- Fills a hollow steel rail beneath a hitch socket, so that the socket's screw cannot crush the rail and the rail is not weak where its top is cut.
- Datum: the middle of this part's underside, on the rail's floor.
- The floor is flat for 37.8 mm, then curves up at 6.35 mm radius. The sides narrow from 50.5 mm apart to 48.6 mm at their tips, 33.4 mm up, where this part is welded.
- The rail's top is 38.1 mm up, with an opening 26.8 × 58.8 mm, long along the rail.
- The socket's shank comes down through it to 9.4 mm: a 58 mm circle with flats 26 mm apart and 8 mm corners. It must not touch bottom.
- A 5/8 in screw rises on the axis, with a 35 mm washer below the floor.
- An 8 mm drain in the floor lies 23 mm along the rail.
- Clamp 63 kN; lift 29.4 kN.
- Water and dip primer must pass along the rail.
- 12,000 a year.

S355 bright bar comes straight and close to size, so the block is sawn to 127 mm and only its pocket, holes and chamfers are machined. Its 38.1 mm height fills the gap between floor and top, and the clamp passes through solid steel. The 47 mm width leaves 0.8 mm to the tip of each side for entry and welding.

The pocket follows the shank with 0.8 mm a side, more than the rail's opening gives, so the opening locates the shank and not the pocket. Its 8.8 mm corners suit an ordinary cutter. An 8 mm floor leaves 1.4 mm under the shank.

Beside the pocket a wall of 9.7 mm remains on each side, and these two carry the rail's bending past the cut. Beyond each end of the pocket 34 mm of solid block remains, which leads the load into them. Chamfers of 8 mm on the lower edges clear the floor's curves and leave a passage for water and primer. The drain clears the screw's washer by 1.5 mm.

The part in OpenSCAD (millimetres):

```openscad
// Puck seat; the puck is the hitch's socket. Origin in the middle of the underside.

$fn = 96;

INCH = 25.4;
WALL = INCH / 4;
RAIL_H = 2 * INCH;
NECK_D = 58;  // the circle of the puck's shank
SHANK_W = 26;
SHANK_R = 8;
SEAT_L = 5 * INCH;
SEAT_W = 47;
SEAT_H = RAIL_H - 2 * WALL;
SEAT_FLOOR = 8;
SEAT_CHAMFER = 8;  // the chamfers clear the curves beside the rail's floor, and let water and primer pass
POCKET_PLAY = 0.8;  // a side, round the shank
DRAIN_D = 8;
DRAIN_Y = 23;  // through the pocket's floor, above the drain in the rail's floor and clear of the screw's washer
SCREW_HOLE = 17;
eps = 0.01;

// A round bar with two flats, which run along Y.
module double_d(diameter, across, corner, height) {
    linear_extrude(height)
        offset(r = corner)
            offset(delta = -corner)
                intersection() {
                    circle(d = diameter);
                    square([across, 2 * diameter], center = true);
                }
}

// The puck's shank, or the body of a hole that leaves it this play a side.
module shank(height, play = 0) {
    double_d(NECK_D + 2 * play, SHANK_W + 2 * play, SHANK_R + play, height);
}

// The block, with its two long lower edges chamfered.
module block() {
    rotate([90, 0, 0])
        linear_extrude(SEAT_L, center = true)
            polygon([
                [-SEAT_W / 2 + SEAT_CHAMFER, 0],
                [SEAT_W / 2 - SEAT_CHAMFER, 0],
                [SEAT_W / 2, SEAT_CHAMFER],
                [SEAT_W / 2, SEAT_H],
                [-SEAT_W / 2, SEAT_H],
                [-SEAT_W / 2, SEAT_CHAMFER]
            ]);
}

module seat() {
    difference() {
        block();
        translate([0, 0, SEAT_FLOOR])
            shank(SEAT_H, POCKET_PLAY);
        translate([0, 0, -eps])
            cylinder(h = SEAT_H + 2 * eps, d = SCREW_HOLE);
        translate([0, DRAIN_Y, -eps])
            cylinder(h = SEAT_H + 2 * eps, d = DRAIN_D);
    }
}

seat();
```
